- Job: hold the rear bearing of a robot joint's rotor and carry two circuit boards.
- Datum: the drum's ledge, z = 0, rearward positive; angles anticlockwise from behind.
- Drum: bore Ø99.5; six M3 on Ø94 from 15°; 2.5 mm dowel at radius 47, 225°.
- Bearing: Ø42, z −9 to −2, with a 57 N wave spring in 1.5 mm behind it.
- Spinning in front: a cup, bore Ø49.6, outside Ø56, floor at z −9.9, up to z −2.8.
- Winding: from Ø64 outward, up to z −0.6.
- Stator's O-ring: Ø84 inside, 2 mm cord; the carrier's front face squeezes it to 1.6 mm, which holds the stator's clamp ring down.
- Spinning behind: neck Ø35; disc Ø50 from z 1.3; magnet ring Ø65, z 3.4 to 6.
- Reading board: a half ring at z 7.5; M2 screws on Ø70.5 at 110°, 180°, 250°.
- Driver board: z 11, on seven 7 mm M2.5 posts: radius 42.7 at 28.7° and 61.3°; 44.5 at 103°, 175°, 246°; 37.05 at −16.9°; 38.6 at −44.7°. Keep low under its power stage, beyond 7 mm out toward 20°.
- Leads: rise at radius 40, −99° to −84°, up to 2 mm thick.
- Quantity: 1,000 yearly.

Spinning parts lie close on both sides, so the section is a thin web that steps round them. I turn it from 6061 bar, with the outer pilot and the bearing seat in one chucking, because together they set the rotor's rear centre.

The bearing boss is 47 mm outside and dips into the spinning cup with 1.3 mm of clearance all round and 0.9 mm to its floor. A lip of 38 mm bore backs the wave spring. The web is dished 2 mm forward inside 61 mm, which makes room for the disc behind it and still clears the cup by 0.8 mm.

The rim is 4 mm thick, so 7 mm posts bring the driver board to z 11. A raised ring, 66.5 to 74.5 mm, carries the reading board and keeps the leads off the magnet ring. It is milled away under the power stage.

The leads pass a curved window 5 mm wide. Tumbling rounds its edges before anodising, so that they don't cut insulation.

CAD program (FreeCAD, mm):

```python
"""Bearing carrier."""

import math
import FreeCAD as App
import Part
from FreeCAD import Vector

BODY_D = 110
RING_Z, RING_T = 16.5, 18.7
BRIM_T = 3.3
PLATE_T = 3.5
BRIM_Z = RING_Z + RING_T
PLATE_Z = BRIM_Z + BRIM_T
DRUM_Z = PLATE_Z + PLATE_T
SEAM, EDGE, LEAD = 0.2, 0.3, 0.5  # chamfers: outer seams, small edges, lead-ins
SLIP = 0.03
CLEAR = {2: 2.4, 2.5: 2.9, 3: 3.4, 4: 4.5}


def spaced(count, first):
    return [first + k * 360 / count for k in range(count)]


def polar(radius, angle):
    return radius * math.cos(math.radians(angle)), radius * math.sin(math.radians(angle))


def circle_of(diameter, angles):
    return [polar(diameter / 2, angle) for angle in angles]


def turned_by(angle, out, along=0):
    """The point that lies `out` from the axis in the direction `angle`, and `along` to the left of that."""
    (x, y), (u, v) = polar(out, angle), polar(along, angle + 90)
    return x + u, y + v


POWER_ANGLE = 45
STACK_L = 13
STATOR_Z = DRUM_Z + 1.5
STATOR_CLAMP_L = 2.4
CUSHION_GAP = 1.6
CARRIER_Z = STATOR_Z + STACK_L + STATOR_CLAMP_L + CUSHION_GAP
REAR_BEARING = (30, 42, 7)
REAR_BEARING_Z = 51.5
SPRING_GAP = 1.5
CARRIER_SEAT_D, CARRIER_T, CARRIER_BOSS_D, CARRIER_LIP_D, CARRIER_LIP_T = 99.5, 4, 47, 38, 1.2
DISH_D, DISH_DROP, WEB_ROOM_D, RING_ROOM_FLOOR = 61, 2, 52, 2.7  # it is dished under the motor encoder's hub
SEAT_D, SEAT_BORE_D = 74.5, 66.5  # a raised ring carries the encoder board and keeps the leads off the magnet ring
SEAT_CUT_ANGLE, SEAT_CUT = 20, 7  # it is cut away under the power stage
CARRIER_HOLES, CARRIER_DOWEL = circle_of(94, spaced(6, 15)), polar(47, 225)
ENCODER_Z = 68
ENCODER_HOLES = circle_of((SEAT_D + SEAT_BORE_D) / 2, (110, 180, 250))
BRIDGE_ANGLE, BRIDGE_ROWS, HIGH_SIDE, LOW_SIDE = -20, (28.5, 35.5, 42.5), 6, -2
PAD_AT = (BRIDGE_ROWS[1], (HIGH_SIDE + LOW_SIDE) / 2)
PHASE_ANGLE = -66
TERMINAL_ROWS = (28.8, 36, 43.2)
ROOT_R, ROOT_FIRST, ROOT_STEP, LEAD_WINDOW_W = 40, PHASE_ANGLE - 28, 5, 5  # where the leads leave the winding
PHASE_ROOTS, SENSOR_ROOT = [ROOT_FIRST + k * ROOT_STEP for k in range(3)], ROOT_FIRST - ROOT_STEP
STANDOFF_HOLES = [*(turned_by(POWER_ANGLE, 41, side * 12) for side in (1, -1)), *circle_of(89, (103, 175, 246))]
SUPPORT_HOLES = [turned_by(BRIDGE_ANGLE, 37, PAD_AT[1]), turned_by(PHASE_ANGLE, TERMINAL_ROWS[1], 14)]


def chamfered(corners):
    """A closed profile of corners (diameter, z) or (diameter, z, chamfer), as plain (diameter, z) points."""
    points = []
    for k, (d, z, *size) in enumerate(corners):
        if not size:
            points.append((d, z))
            continue
        for other_d, other_z, *_ in (corners[k - 1], corners[(k + 1) % len(corners)]):
            share = size[0] / math.hypot((other_d - d) / 2, other_z - z)
            points.append((d + (other_d - d) * share, z + (other_z - z) * share))
    return points


def half_section(corners):
    """The face that is revolved about z."""
    points = [Vector(d / 2, 0, z) for d, z in chamfered(corners)]
    return Part.Face(Part.makePolygon(points + [points[0]]))


SPRING_SEAT = REAR_BEARING_Z + REAR_BEARING[2] + SPRING_GAP - CARRIER_Z
SEAT_TOP, CARRIER_D = ENCODER_Z - CARRIER_Z, CARRIER_SEAT_D - SLIP
CARRIER_PROFILE = [
    (REAR_BEARING[1], REAR_BEARING_Z - CARRIER_Z, LEAD), (CARRIER_BOSS_D, REAR_BEARING_Z - CARRIER_Z, EDGE), (CARRIER_BOSS_D, -DISH_DROP),
    (DISH_D, -DISH_DROP, EDGE), (DISH_D, 0), (CARRIER_D, 0, LEAD), (CARRIER_D, CARRIER_T, EDGE), (SEAT_D, CARRIER_T), (SEAT_D, SEAT_TOP, EDGE),
    (SEAT_BORE_D, SEAT_TOP, EDGE), (SEAT_BORE_D, RING_ROOM_FLOOR), (WEB_ROOM_D, RING_ROOM_FLOOR, EDGE), (WEB_ROOM_D, SPRING_SEAT + CARRIER_LIP_T),
    (CARRIER_LIP_D, SPRING_SEAT + CARRIER_LIP_T, SEAM), (CARRIER_LIP_D, SPRING_SEAT), (REAR_BEARING[1], SPRING_SEAT)]
CARRIER_PIN = (2.5, 8, CARRIER_Z - 4.5)
PIN_PLAY = 0.1


def lead_window(margin=0):
    r = LEAD_WINDOW_W / 2 - margin
    first, last = SENSOR_ROOT, PHASE_ROOTS[-1]
    middle = (first + last) / 2
    outer = [Vector(*polar(ROOT_R + r, angle), 0) for angle in (first, middle, last)]
    inner = [Vector(*polar(ROOT_R - r, angle), 0) for angle in (last, middle, first)]
    last_end = Vector(*turned_by(last, ROOT_R, r), 0)
    first_end = Vector(*turned_by(first, ROOT_R, -r), 0)
    arcs = [
        Part.Arc(*outer),
        Part.Arc(outer[-1], last_end, inner[0]),
        Part.Arc(*inner),
        Part.Arc(inner[-1], first_end, outer[0]),
    ]
    return Part.Face(Part.Wire([arc.toShape() for arc in arcs]))


carrier = half_section(CARRIER_PROFILE).revolve(Vector(0, 0, 0), Vector(0, 0, 1), 360)

seat_cut = Part.makeBox(BODY_D, BODY_D, SEAT_TOP - CARRIER_T, Vector(SEAT_CUT, -BODY_D / 2, CARRIER_T))
carrier = carrier.cut(seat_cut.rotated(Vector(0, 0, 0), Vector(0, 0, 1), SEAT_CUT_ANGLE))
carrier = carrier.cut(lead_window().extrude(Vector(0, 0, CARRIER_T)))

holes = []
for points, d, depth in (
    (CARRIER_HOLES, CLEAR[3], CARRIER_T),
    (STANDOFF_HOLES + SUPPORT_HOLES, 2.5, CARRIER_T),
    ([CARRIER_DOWEL], CARRIER_PIN[0] + PIN_PLAY, CARRIER_T),
    (ENCODER_HOLES, 2, SEAT_TOP),
):
    holes += [Part.makeCylinder(d / 2, depth, Vector(x, y, 0)) for x, y in points]
carrier = carrier.cut(holes).removeSplitter()

result = carrier
Part.show(result)
```
